- Cross shaft on top of a forklift's lifting ram; it carries two chain sheaves.
- Datum: the middle of its axis, with the ram's axis vertical through it.
- Ram: a 30 mm spigot enters from below and bears on its end face, 10 mm under the axis. An M10 x 60 screw from above holds it.
- Sheaves: each turns on a 3206 bearing (30 bore, 23.8 wide) that starts 76 mm from the middle. The sheave itself starts at 72 mm, with a 52 mm opening on that side.
- Each bearing's inner ring is clamped by a 3 mm washer and an M12 x 25 screw.
- Chains pull down 87 mm from the middle, with 17.7 kN a side at the relief valve's pressure.
- A 4 mm chain keeper with a flat foot 60 mm long sits on top, under the M10 screw.
- 150 a year.

Between the ram and the chains this is a short beam with 17.7 kN x 87 mm = 1.54 kNm at its middle. The same section is weakened by the ram's socket and the screw's hole. A 60 mm bar keeps about 9.0 cm³ of modulus there, so it sees about 170 MPa. The load comes with every lift, and quenched and tempered 42CrMo4 leaves a wide margin.

All the rest is round, so it is turned from bar at both ends. The thick part stops at 70 mm, 2 mm short of the sheaves. A 38 mm shoulder then passes through the sheave's opening and meets only the bearing's inner ring. The 30 mm journals are 23.5 mm long, 0.3 mm less than the bearing, so that the washer clamps the ring and not the shaft.

Milling adds the 30.2 mm socket, 20 mm deep, the 11 mm screw hole, and a 72 mm long flat that seats the chain keeper's foot. The flat alone would let the keeper turn about the M10 screw; the screw's grip prevents that.

The model, in CadQuery:

```python
"""Crosshead. Its axis lies along z, with the origin in its middle; +x is up, and the ram enters from -x."""

import cadquery as cq

CLEAR = {3: 3.4, 4: 4.5, 5: 5.5, 6: 6.6, 8: 9, 10: 11, 12: 13.5, 16: 17.5}  # ISO 273, medium
CROSSHEAD_D = 60
CROSSHEAD_HALF = 74
CROSSHEAD_FLAT = (26, 36)


def rod(diameter, half_length):
    return cq.Workplane("XY").circle(diameter / 2).extrude(half_length, both=True)


def tapped_ends(body, thread):
    for end in ("<Z", ">Z"):
        body = body.faces(end).workplane(origin=(0, 0, 0)).hole(thread, 2.5 * thread)
    return body


CROSSHEAD_END = CROSSHEAD_HALF + 2 + 23.5

crosshead = (
    rod(CROSSHEAD_D, CROSSHEAD_HALF - 4).faces("<Z or >Z").edges().chamfer(1)
    .union(rod(38, CROSSHEAD_HALF + 2))
    .union(rod(30, CROSSHEAD_END).faces("<Z or >Z").edges().chamfer(1))
)
crosshead = tapped_ends(crosshead, 12)

ram_socket = cq.Workplane("YZ", origin=(-10, 0, 0)).circle(30.2 / 2).extrude(-CROSSHEAD_D)
screw_hole = cq.Workplane("YZ").circle(CLEAR[10] / 2).extrude(CROSSHEAD_D, both=True)
flat = (
    cq.Workplane("XY", origin=(CROSSHEAD_FLAT[0], 0, 0))
    .box(CROSSHEAD_D - CROSSHEAD_FLAT[0], 2 * CROSSHEAD_D, 2 * CROSSHEAD_FLAT[1], centered=(False, True, True))
)

result = crosshead.cut(ram_socket).cut(screw_hole).cut(flat)
```
